This is the main half of a slim housing that guides a surgical instrument. Measure up the instrument's axis from the point where it enters the body, and back from that axis. A carriage, reaching 26 mm below and 16 above its reference, travels from 207 to 457 mm on a 12 mm rail with M3 screws every 50 mm; its 5 mm neck comes out in front. A 45 mm camera head moves along the axis. The arm's hub sits at 173 up, 100 back: four M4 and two 3 mm pins on 41 mm, round a 29 mm passage. Its face lies 8 mm into this half from the joint between the halves, which is level with the axis, and the pins are in line with the entry point. A clamp hangs on the lower end, 55 mm up, by two M4. A circuit board of 130 x 28 mm and a screw drive go inside. Four M3 hold the other half, and one M3 a cap over the hub; an M4 inside takes the earth lead, and another M4 sits in the top end. Payload is 2 kg, thrust 60 N, 150 at peak. Eighty a year, wiped and draped.

The camera head needs 22.5 mm, so the front face lies 26 mm behind the axis. From there the body is only 36 mm deep and 24 mm thick, half of the closed housing. It runs from 55 to 505 mm.

A fin behind, out to 94 mm, makes room for the board without thickening the rest. A lug reaches back to the hub, where a 5 mm floor takes screws and pins and an 11 mm groove leads the cable in.

The slot runs from 181 to 473 mm, exactly the carriage's reach beyond each end of travel, 26 mm below and 16 above, so its ends are the stops. Side walls are at least 3.5 mm and the floor under the rail 5 mm. The lower end stays solid for 17 mm, to hold the clamp's threads 12 mm deep.

Milling from 6061-T6 plate gives the rail a straight seat in the same clamping as the pocket. The outer face's edges are rounded to 5 mm for the drape. The lug's edge on the hub's side, 8 mm from the joint, lies under the drape too, and a square corner there could wear through it, so it has a 2 mm bevel. The bevel's blunt corners, and its ends where the body's wall keeps the cutter off, are smoothed by hand.

The model, in FreeCAD:

```python
"""Spar. x runs up the instrument's axis from where it enters the body, y back from that axis; z = 0 is the joint with the housing's other half."""

import math
import FreeCAD as App
import Part
from FreeCAD import Vector

SLIP = 0.03
PITCH = {2: 0.4, 2.5: 0.45, 3: 0.5, 4: 0.7, 5: 0.8, 6: 1, 8: 1.25, 10: 1.5, 12: 1.75}
CLEAR = {2: 2.4, 2.5: 2.9, 3: 3.4, 4: 4.5, 5: 5.5, 6: 6.6, 8: 9, 10: 11, 12: 13.5}
PITCH_LINK = 200
SPAR_LEAN = 30
CARRIAGE_LIMITS = (207, 457)
LINK_FLOOR = 5
LUG_Z = 8
LUG_BEVEL = 2
PULLEY_PCD = 41
SPAR_HUB_TURN = -150
DOWEL_D = 3
SPAR_PIVOT = (PITCH_LINK * math.cos(math.radians(SPAR_LEAN)), PITCH_LINK * math.sin(math.radians(SPAR_LEAN)))
SPAR_FOOT, SPAR_TOP, SPAR_FRONT, SPAR_BACK, FIN_BACK, SPAR_HALF, SPAR_FLOOR = 55, 505, 26, 62, 94, 24, 19  # a draped camera head of 45 passes in front
SPAR_MID = (SPAR_FRONT + SPAR_BACK) / 2
SPAR_SCREWS = [(64, SPAR_MID), (496, SPAR_MID + 8), (246, FIN_BACK - 16), (428, FIN_BACK - 16)]
SPAR_RAIL_X = 332
SPINDLE_X = 159
SLOT_HALF = 6
SPINDLE_HOLES = [(SPINDLE_X, SPAR_MID + y) for y in (-9.5, 9.5)]
TOOL_BOARD_AT = (342, FIN_BACK - 20)
TOOL_BOARD_HOLES = [(-60, 0), (60, 0)]
TOOL_BOARD_Z = 15
SPAR_EARTH_AT = (266, SPAR_BACK + 2)
LUG_SCREW, SPAR_END_SCREW = (222, SPAR_BACK + 10), (SPAR_MID, 4.5)
SLIDER = (-26, 16)
MOUNT_SCREWS = [(SPAR_MID - 8, 9), (SPAR_MID + 8, 9)]
RAILS = {
    "Spar": dict(w=12, h=8, m=3, sink=4.5, top=13, wide=27, long=45, holes=(20, 20), thread=3, deep=3.6, length=304, count=6, pitch=50, grams=(198, 54)),
}


def polar(radius, angle):
    return radius * math.cos(math.radians(angle)), radius * math.sin(math.radians(angle))


def circle_of(pcd, count, start=0, at=(0, 0)):
    return shifted([polar(pcd / 2, start + k * 360 / count) for k in range(count)], at)


def shifted(points, by):
    return [(x + by[0], y + by[1]) for x, y in points]


def outline(corners):
    """A polygon with rounded corners."""
    spans = []
    for before, (x, y, r), after in zip(corners[-1:] + corners[:-1], corners, corners[1:] + corners[:1]):
        here = Vector(x, y, 0)
        a = (here - Vector(before[0], before[1], 0)).normalize()
        b = (Vector(after[0], after[1], 0) - here).normalize()
        bend = math.atan2(a.cross(b).z, a.dot(b))
        inward = Vector(-a.y - b.y, a.x + b.x, 0).normalize()
        reach = r * abs(math.tan(bend / 2))
        spans.append((here - a * reach, here + inward * math.copysign(r / math.cos(bend / 2) - r, bend), here + b * reach))
    return joined(spans)


def hull(circles):
    """The outline that a string takes round circles (x, y, radius)."""
    normals = []
    for (x0, y0, r0), (x1, y1, r1) in zip(circles, circles[1:] + circles[:1]):
        normals.append(math.degrees(math.atan2(y1 - y0, x1 - x0) - math.acos((r0 - r1) / math.hypot(x1 - x0, y1 - y0))))
    return joined([[Vector(x, y, 0) + Vector(*polar(r, a + (b - a) % 360 * share), 0) for share in (0, 0.5, 1)] for (x, y, r), a, b in zip(circles, normals[-1:] + normals, normals)])


def joined(arcs):
    edges = []
    for (start, middle, end), following in zip(arcs, arcs[1:] + arcs[:1]):
        edges.append(Part.Arc(start, middle, end).toShape())
        if (following[0] - end).Length > 1e-6:
            edges.append(Part.LineSegment(end, following[0]).toShape())
    return Part.Face(Part.Wire(edges))


def slab(face, z0, z1):
    return face.translated(Vector(0, 0, z0)).extrude(Vector(0, 0, z1 - z0))


def drilled(points, d, z0, z1, plane="XY"):
    """Holes from z0 to z1 along the plane's normal."""
    low, depth = min(z0, z1), abs(z1 - z0)
    if plane == "YZ":
        return [Part.makeCylinder(d / 2, depth, Vector(low, y, z), Vector(1, 0, 0)) for y, z in points]
    return [Part.makeCylinder(d / 2, depth, Vector(x, y, low)) for x, y in points]


def tapped(points, m, z0, z1, plane="XY"):
    """Blind threads from the face at z0 to z1, drilled three pitches deeper."""
    return drilled(points, m, z0, z1, plane) + drilled(points, round(m - PITCH[m], 1), z1, z1 + math.copysign(3 * PITCH[m], z1 - z0), plane)


def rim_at(part, z):
    """The outer edges of the level faces at z."""
    return [e for e in part.Edges if abs(e.CenterOfMass.z - z) < 1e-4]


def rail_holes(kind, centre=0):
    rail = RAILS[kind]
    return [centre + (k - (rail["count"] - 1) / 2) * rail["pitch"] for k in range(rail["count"])]


SPAR_HEAD = [(SPAR_FOOT, SPAR_FRONT, 7), (SPAR_TOP, SPAR_FRONT, 7), (SPAR_TOP, SPAR_BACK, 7), (462, SPAR_BACK, 12), (440, FIN_BACK, 16)]
SPAR_BODY = SPAR_HEAD + [(235, FIN_BACK, 16), (213, SPAR_BACK, 12), (SPAR_FOOT, SPAR_BACK, 7)]
SPAR_WITH_LUG = SPAR_HEAD + [(262, FIN_BACK, 40), (161, 144, 34), (95, SPAR_BACK, 40), (SPAR_FOOT, SPAR_BACK, 7)]
SLOT = (CARRIAGE_LIMITS[0] + SLIDER[0], CARRIAGE_LIMITS[1] + SLIDER[1])
LUG_CABLE = (268, FIN_BACK - 18)


def spar_room():
    front, back = SPAR_FRONT + 3.5, SPAR_BACK - 3.5
    return outline([(72, front, 5.5), (490, front, 5.5), (490, back, 5.5), (418, back, 3), (418, FIN_BACK - 4, 5.5), (256, FIN_BACK - 4, 5.5), (256, back, 3), (72, back, 5.5)])


spar = slab(outline(SPAR_WITH_LUG), LUG_Z, SPAR_HALF)
spar = spar.makeFillet(5, rim_at(spar, SPAR_HALF))
spar = spar.makeChamfer(LUG_BEVEL, rim_at(spar, LUG_Z))  # spares the drape on the hub's side
spar = spar.fuse(slab(outline(SPAR_BODY), 0, LUG_Z + LUG_BEVEL)).removeSplitter()  # fills the bevel again where the body's wall goes on down
spar = spar.cut(slab(spar_room(), 0, SPAR_FLOOR))
for x, y in shifted(TOOL_BOARD_HOLES, TOOL_BOARD_AT):
    spar = spar.fuse(Part.makeCylinder(4, SPAR_FLOOR - TOOL_BOARD_Z, Vector(x, y, TOOL_BOARD_Z)))
spar = spar.removeSplitter()
spar = spar.cut(Part.makeBox(SLOT[1] - SLOT[0], SPAR_MID, SLOT_HALF, Vector(SLOT[0], 0, 0)))
spar = spar.cut(drilled([SPAR_PIVOT], 51, SPAR_HALF, LUG_Z + LINK_FLOOR))
spar = spar.cut(slab(hull([(*SPAR_PIVOT, 5.5), (*LUG_CABLE, 5.5)]), LUG_Z + LINK_FLOOR, SPAR_HALF))  # cable way
spar = spar.cut(drilled([SPAR_PIVOT], 29, LUG_Z, SPAR_HALF))
spar = spar.cut(drilled(circle_of(PULLEY_PCD, 4, 45 + SPAR_HUB_TURN, SPAR_PIVOT), CLEAR[4], LUG_Z, LUG_Z + LINK_FLOOR))
spar = spar.cut(drilled(circle_of(PULLEY_PCD, 2, SPAR_HUB_TURN, SPAR_PIVOT), DOWEL_D + SLIP, LUG_Z, LUG_Z + LINK_FLOOR))
spar = spar.cut(drilled([(x, SPAR_MID) for x in rail_holes("Spar", SPAR_RAIL_X)] + SPINDLE_HOLES + shifted(TOOL_BOARD_HOLES, TOOL_BOARD_AT), 3, TOOL_BOARD_Z, SPAR_HALF))
spar = spar.cut(tapped(SPAR_SCREWS, 3, 0, 9))
spar = spar.cut(tapped([LUG_SCREW], 3, SPAR_HALF, SPAR_HALF - 9))
spar = spar.cut(drilled([SPAR_EARTH_AT], 4, SPAR_FLOOR, SPAR_HALF))
spar = spar.cut(tapped(MOUNT_SCREWS, 4, SPAR_FOOT, SPAR_FOOT + 12, "YZ"))
spar = spar.cut(tapped([SPAR_END_SCREW], 4, SPAR_TOP, SPAR_TOP - 8, "YZ"))

result = spar.removeSplitter()
Part.show(result)
```
